A reaction wheel turns at 6,000 rpm on two angular contact bearings, 15 x 32 x 9 mm, mounted back to back on a fixed 15 mm spindle. An outer spacer, 10.00 mm long with a 28 mm bore, turns with the wheel and keeps the outer rings apart. You have the piece between the inner rings, which are 20.4 mm across at their faces.

When the spindle's nut is tight, the bearings must carry a preload of about 100 N. This pair reaches it when the inner rings are drawn 0.02 mm closer together than the outer ones. The wheel runs for years in vacuum and can't be adjusted. Twenty-four a year.

The length does the work here. Ground to 9.98 mm, the sleeve is 0.02 mm shorter than the outer spacer. The nut closes that gap until the inner rings bear on the sleeve, and the preload is then set by a ground length and not by the fitter's hand. The 100 N is to be confirmed on the first wheels.

The bore is 15.1 mm, so it slides over the spindle without forcing its faces out of square. The outside is 20 mm, just inside the inner rings' 20.4 mm, and 4 mm clear all round of the turning spacer.

It is turned from stainless steel 303, which needs no coating that could wear or flake, and then ground on its end faces. Edges are broken by 0.5 mm, which leaves a flat seat 1.45 mm wide at each end.

CAD program (build123d, mm):

```python
"""Wheel inner spacer."""

from build123d import *

def sleeve(bore, outside, length):
    return [(bore, 0), (outside, 0), (outside, length), (bore, length)]


EDGE_BREAK = 0.5
WHEEL_BEARING = (15, 32, 9)
WHEEL_LEVELS = (18, 37)
WHEEL_SPACING, WHEEL_PRELOAD = WHEEL_LEVELS[1] - WHEEL_LEVELS[0] - WHEEL_BEARING[2], 0.02  # the nut closes the gap at the inner spacer: about 100 N, back to back
WHEEL_INNER_SPACER = sleeve(15.1, 20, WHEEL_SPACING - WHEEL_PRELOAD)


def broken(outline):
    """A turned outline as (radius, z), with a lead-in chamfer on each outer corner."""
    points, out = [Vector(d / 2, z) for d, z in outline], []
    for before, corner, after in zip(points[-1:] + points, points, points[1:] + points[:1]):
        a, b = (corner - before).normalized(), (after - corner).normalized()
        out += [corner - a * EDGE_BREAK, corner + b * EDGE_BREAK] if corner.X and a.cross(b).Z > 0.9 else [corner]
    return [(p.X, p.Y) for p in out]


def revolved(points):
    with BuildPart() as piece:
        with BuildSketch(Plane.XZ):
            Polygon(*points, align=None)
        revolve(axis=Axis.Z)
    return piece.part


outline = WHEEL_INNER_SPACER

result = revolved(broken(outline))
```
